The armature is the moving plate of a spring-applied, magnet-released brake. Datum: the shaft axis, with angles from the horizontal and 90° up.

On one side is the magnet's yoke, 60 inside and 144 outside, with a coil room between radii 42 and 59. Six springs in the yoke, at radius 65 and every 60° from 0°, push with 1660 N together. On the other side is a lining of mean radius 54, outside radius 59, friction 0.28 to 0.45. The plate travels 0.2 mm, and nobody will shim that gap.

Three fixed sleeves, 9 mm in diameter, stand at radius 65, at 30°, 150° and 270°. They guide the plate and take its torque. Power leads and their plug pass at the top, within x = ±12 and from y = 64 outward. The housing's wall is at radius 76. 1,500 a year.

This plate is part of the magnetic circuit, so it is mild steel, S235, and thickness comes first. The flux crosses it at radius 42 through 2π x 42 x 9.8 = 2590 mm². The yoke's inner pole has 2710 mm², so at 9.8 mm the plate is nearly as large a path as the pole that feeds it.

Its outline matches the yoke, 144 over 60. Three open slots, 9.1 wide, slide on the sleeves. One lining face gives 25 N m at the lowest friction and 40 N m at the highest, or up to 207 N on each sleeve. The slots' roots stand 0.35 off the sleeves, so only the flanks guide. A notch 30 wide, from y = 62 outward, passes the plug and leads and stays outside the lining.

The blank is laser cut with narrow slots, which are then milled to width. Both faces are ground, because the plate's thickness goes straight into the 0.2 mm gap.

The part in CadQuery (millimetres):

```python
"""Armature."""

import cadquery as cq

YOKE_D = 144
YOKE_BORE = 60
BRAKE_R = 65
SLEEVE_ANGLES = (30, 150, 270)
PLUG_WAY_W, PLUG_WAY_Y, PLUG_WAY_R = 30, 62, 6.5
ARMATURE_T = 9.8
SLEEVE_SLOT = 9.1
SLOT_ROOM = 0.3


def plug_way(thickness):
    """Notch in armature and yoke, for the power plug and its leads."""
    return (
        cq.Workplane("XY")
        .box(PLUG_WAY_W, PLUG_WAY_W, thickness, centered=(True, False, False))
        .edges("|Z")
        .fillet(PLUG_WAY_R)
        .translate((0, PLUG_WAY_Y, 0))
    )


def sleeve_slots(slot, thickness):
    """The flanks of three slots guide it on the sleeves, and take the torque."""
    return (
        cq.Workplane("XY")
        .polarArray(BRAKE_R - SLOT_ROOM + slot / 2, SLEEVE_ANGLES[0], 360, len(SLEEVE_ANGLES))
        .slot2D(2 * slot, slot)
        .extrude(thickness)
    )


armature = (
    cq.Workplane("XY")
    .circle(YOKE_D / 2)
    .circle(YOKE_BORE / 2)
    .extrude(ARMATURE_T)
    .cut(plug_way(ARMATURE_T))
    .cut(sleeve_slots(SLEEVE_SLOT, ARMATURE_T))
)

result = armature
```
